Two loudspeakers sit behind the steel door of a patient kiosk, and each needs a cover on the outside that lets speech through. That makes 80 covers a year.

Taking the speaker's centre as datum: the door is 1.5 mm thick and has a round opening of 46 mm, with a 3.4 mm hole 34 mm to each side. M3 x 6 button screws come from inside, through the speaker's 1.5 mm flange and the door, and must hold the cover too. No screw head may show outside, and nothing may stand out from the cover. The screen's frame begins 47 mm below the centre.

Patients will touch it and poke at it. It gets wiped with disinfectant.

The screws set the thickness. Of their 6 mm, speaker flange and door take 3, so a 3 mm plate tapped M3 uses the rest and the screw ends flush inside it. Six turns of thread are ample for a cover, and only the flush tips of the screws show outside.

I cut it by laser from 5052 aluminium, 82 x 55 mm with 3 mm corners. That covers the opening and leaves 5.5 mm of metal outside each thread. It ends 27.5 mm below the centre, well clear of the screen.

Five slots 3 mm wide, at 7 mm pitch, leave 4 mm bars between them. Over the 46 mm opening they free about 620 mm², or 37% of it, and a finger cannot get in. Being small, the plate can be tumbled, which takes off the sharp edges, slots included. Powder coat stands the wiping; the threads are masked.

The part in FreeCAD (millimetres):

```python
"""Grille."""

import FreeCAD as App
import Part
from FreeCAD import Vector


def grid(xs, ys):
    return [(x, y) for x in xs for y in ys]


def about(centre, across, high):
    """The corners of a rectangular hole pattern."""
    return grid(sorted({centre[0] - across / 2, centre[0] + across / 2}), sorted({centre[1] - high / 2, centre[1] + high / 2}))


GRILLE_SIZE = (82, 55)
GRILLE_SPAN = 68
GRILLE_T = 3


def holes(d, points):
    return [Part.makeCylinder(d / 2, GRILLE_T, Vector(x, 0, z), Vector(0, -1, 0)) for x, z in points]


def slots(length, width, points):
    r = width / 2
    a = length / 2 - r
    outline = Part.Wire([
        Part.LineSegment(Vector(-a, 0, -r), Vector(a, 0, -r)).toShape(),
        Part.Arc(Vector(a, 0, -r), Vector(a + r, 0, 0), Vector(a, 0, r)).toShape(),
        Part.LineSegment(Vector(a, 0, r), Vector(-a, 0, r)).toShape(),
        Part.Arc(Vector(-a, 0, r), Vector(-a - r, 0, 0), Vector(-a, 0, -r)).toShape(),
    ])
    slot = Part.Face(outline).extrude(Vector(0, -GRILLE_T, 0))
    return [slot.translated(Vector(x, 0, z)) for x, z in points]


width, height = GRILLE_SIZE
grille = Part.makeBox(width, GRILLE_T, height, Vector(-width / 2, -GRILLE_T, -height / 2))
corners = [e for e in grille.Edges if abs(e.Length - GRILLE_T) < 1e-6]
grille = grille.makeFillet(3, corners)

grille = grille.cut(slots(52, 3, [(0, z) for z in range(-14, 15, 7)]))
grille = grille.cut(holes(3, about((0, 0), GRILLE_SPAN, 0)))

result = grille
Part.show(result)
```
